This wall closes one end of the lowest compartment of a wooden sewing box. Heights are from its lower edge.

- Side walls: two, 8 mm thick and 63 mm high, with outer faces 200 mm apart. The end of each has five gaps cut right through it, 8 mm deep along the wall and 5.5 mm high, centred at 8.1, 18.9, 29.7, 40.5 and 51.3 mm. Below, between and above the gaps the side wall is solid.
- Bottom panel: 3 mm thick, lying from 0.3 to 3.3 mm up. Its edge stops 4.5 mm short of this wall's outer face, and nothing supports it from beneath.

The panel carries 30 N of contents. The room is heated, with damp summers. The corners must go together without hand fitting. We need 6,000 a year.

Beech with the grain along the wall keeps the 200 mm length steady through damp summers and makes strong fingers. The piece is sawn from planed strip, then rebated and fingered on edge.

At 8 mm thick it fills the depth of the side walls' gaps and finishes flush. Five fingers, each 5.3 mm high, enter the 5.5 mm gaps with 0.2 mm for glue, so nobody has to pare them. The lowest and highest notches are open, because the side walls are solid there.

The panel is glued up into a rebate 4 mm wide and 3.3 mm deep. That takes half the wall and leaves half outside it. The panel stays 0.5 mm off the shoulder and overlaps the wall by 3.5 mm. Even if all 30 N hung on this one edge, 30/(184 x 3.5) is 0.05 MPa. The other long edges are rounded 1 mm.

CAD program (CadQuery, mm):

```python
"""Base end."""

import cadquery as cq

box_w = 200
base_h = 63
wall_t, wall_r = 8, 1
finger, finger_slot = 5.4, 5.5
base_slots = 5
rebate_w, rebate_h, rebate_r = 4, 3.3, 3.5  # the bottoms lie just within the walls' lower edges


def side_notches(slots):
    """Lower and upper edge of each gap between the fingers of a side wall."""
    middles = [(2 * i + 1.5) * finger for i in range(slots)]
    return [(z - finger_slot / 2, z + finger_slot / 2) for z in middles]


def end_notches(slots, height):
    """The same for an end wall, whose first and last gaps are open."""
    gaps = [(low - finger, high - finger) for low, high in side_notches(slots + 1)]
    return gaps[:-1] + [(gaps[-1][0], height)]


length = box_w
height = base_h
notches = end_notches(base_slots, base_h)

part = (
    cq.Workplane("YZ")
    .rect(wall_t, height, centered=False)
    .extrude(length / 2, both=True)
    .edges("|X")
    .fillet(wall_r)
)

for low, high in notches:
    gaps = (
        cq.Workplane("XZ")
        .pushPoints([(-length / 2, (low + high) / 2), (length / 2, (low + high) / 2)])
        .rect(2 * wall_t, high - low)
        .extrude(-wall_t)
    )
    part = part.cut(gaps)

rebate = (
    cq.Workplane("XY")
    .center(0, 2 * wall_t - rebate_w)
    .rect(length - 2 * (wall_t - rebate_w), 2 * wall_t)
    .extrude(rebate_h)
    .edges("|Z")
    .fillet(rebate_r)
)

result = part.cut(rebate)
```
